The patrol robot's base has a steel bottom plate, 6 mm thick, and an aluminium plate 5 mm thick above it. Four posts hold them apart and parallel; wheel guides run between the same two plates, so the posts' lengths must agree.

The facing surfaces are 159 mm apart. Each plate has a 9 mm hole on the post's axis. From below comes an M8 x 20 screw. From above comes an M8 stud, 20 long under its shoulder, which belongs to the next storey's post.

Each joint is tightened to about 10 kN, and the aluminium yields at about 190 MPa. In use a post sees only some 210 N, up or down. Fitters work from one side at a time. It gets damp in there. We need 400 a year.

The working load is small: 210 N on a steel bar is about 1 MPa. What sizes this post is the clamping force on the aluminium plate.

I use hexagon bar, because a spanner can hold it while the far end is tightened. At 16 across flats, with the ends chamfered, the end face is 15 in diameter. Round a 9 mm hole that leaves 113 mm², and 10 kN makes 88 MPa. A 13 mm hexagon would leave a 12 mm face with 49 mm², and 200 MPa would dent the plate.

Both ends are tapped M8, 20 deep, with the drill run on to 24. The screw enters 14 and the stud 15, so neither reaches the bottom. Free-cutting steel suits a part that is all facing and tapping. The lathe faces it to 159, which keeps the four alike, and zinc plating deals with the damp.

The model, in build123d:

```python
"""Short post."""

import math
from build123d import *

WALL = 3  # a cover's sheet, which the aluminium plate lies on, clear of the posts
MIDDLE_Z = 186
PLATE_Z = 24
PLATE_T = 6
FLOOR_Z = PLATE_Z + PLATE_T
ROOF_Z = MIDDLE_Z + WALL
POST_FLATS = 16
POST_THREAD = 20


def level(z):
    return Plane.XY.offset(z)


def underside(z):
    return Plane((0, 0, z), x_dir=(1, 0, 0), z_dir=(0, 0, -1))


def holes(plane, places, d, depth):
    """Round holes from a face inward."""
    with BuildSketch(plane) as sketch:
        with Locations(*places):
            Circle(d / 2)
    extrude(sketch.sketch, amount=depth, dir=-plane.z_dir, mode=Mode.SUBTRACT)


def turned(*profile, mode=Mode.ADD):
    """Revolves a section of (radius, z) about Z."""
    with BuildSketch(Plane.XZ) as sketch:
        Polygon(*profile, align=None)
    revolve(sketch.sketch, axis=Axis.Z, mode=mode)


SHORT_POST_L = ROOF_Z - FLOOR_Z


def hexagon_post(length):
    """Hexagon bar, chamfered at both ends and tapped M8 at the top."""
    corner = POST_FLATS / math.sqrt(3)
    with BuildPart() as part:
        with BuildSketch():
            RegularPolygon(corner, 6)
        extrude(amount=length)
        turned((0, 0), (POST_FLATS / 2 - 0.5, 0), (POST_FLATS / 2 + 1.5, 2), (POST_FLATS / 2 + 1.5, length - 2), (POST_FLATS / 2 - 0.5, length), (0, length), mode=Mode.INTERSECT)
        holes(level(length), [(0, 0)], 8, POST_THREAD)
        holes(level(length), [(0, 0)], 6.8, POST_THREAD + 4)
    return part.part


with BuildPart() as part:
    add(hexagon_post(SHORT_POST_L))
    holes(underside(0), [(0, 0)], 8, POST_THREAD)
    holes(underside(0), [(0, 0)], 6.8, POST_THREAD + 4)

result = part.part
```
